The last thing to meet the water behind a scrubber is a wiping edge. It must leave no water behind.
- Holder: a groove curved to a radius of 913 mm, spanning 14.5 degrees to each side. It is 11.5 mm deep, 1.8 mm wide at its mouth and 1.5 mm at its root, which is rounded.
- Support wheels run 13 mm below the groove's mouth. The edge should reach 3 mm lower, so that it bends by that much when the wheels touch down.
- About 10 N presses this edge down over its whole length.
- It wears, and is replaced by hand.
- Detergent and grit.
- 1,000 a year, plus spares.

A wiping edge has to bend under little force and spring back, which natural rubber does. The curve needs no mould: I cut a straight strip, and the groove bends it.

Its length is 913 × 29° in radians = 462 mm. Its height is 26.8 mm: 16 mm free, to reach 3 mm below the wheels, and 10.8 mm in the groove, where the rounded root stops it.

The thickness follows from the 10 N. A strip clamped at the top buckles at about 2.47 EI/L². With a modulus near 3 MPa and 2 mm of thickness, that is 0.019 N/mm, or 9 N over the length, so it bends. At 3 mm it would take 30 N and stand stiffly on its edge. The modulus varies, so this needs a test.

2 mm also squeezes into the 1.5 to 1.8 mm groove and stays without screws. The edge is unbroken, because any notch would leave a stripe of water.

The part in OpenSCAD (millimetres):

```openscad
// Rear blade, drawn bent, as it sits in the groove. The curve's centre is on the z axis;
// the groove's mouth is at z = 31, and the wiping edge at z = 15.

$fn = 1440;

BLADE_HALF = 228;
BLADE_Y = [210, 236];
BLADE_Z = [15, 41.8];
BLADE_RADIUS = 900;
SQUEEGEE_Y = (BLADE_Y[0] + BLADE_Y[1]) / 2;

SQUEEGEE_CENTRE = SQUEEGEE_Y - BLADE_RADIUS;
BLADE_R = [for (y = BLADE_Y) y - SQUEEGEE_CENTRE];
BLADE_THICK = 2;
BLADE_HALF_ANGLE = round(asin(BLADE_HALF / BLADE_R[1]) * 10) / 10;

// A sketch in radius and z, swept through an angle to each side of +y.
module swept(half_angle) {
    rotate([0, 0, 90 - half_angle])
        rotate_extrude(angle = 2 * half_angle)
            children();
}

radius = BLADE_R[1];

swept(BLADE_HALF_ANGLE)
    translate([radius - BLADE_THICK / 2, BLADE_Z[0]])
        square([BLADE_THICK, BLADE_Z[1] - BLADE_Z[0]]);
```
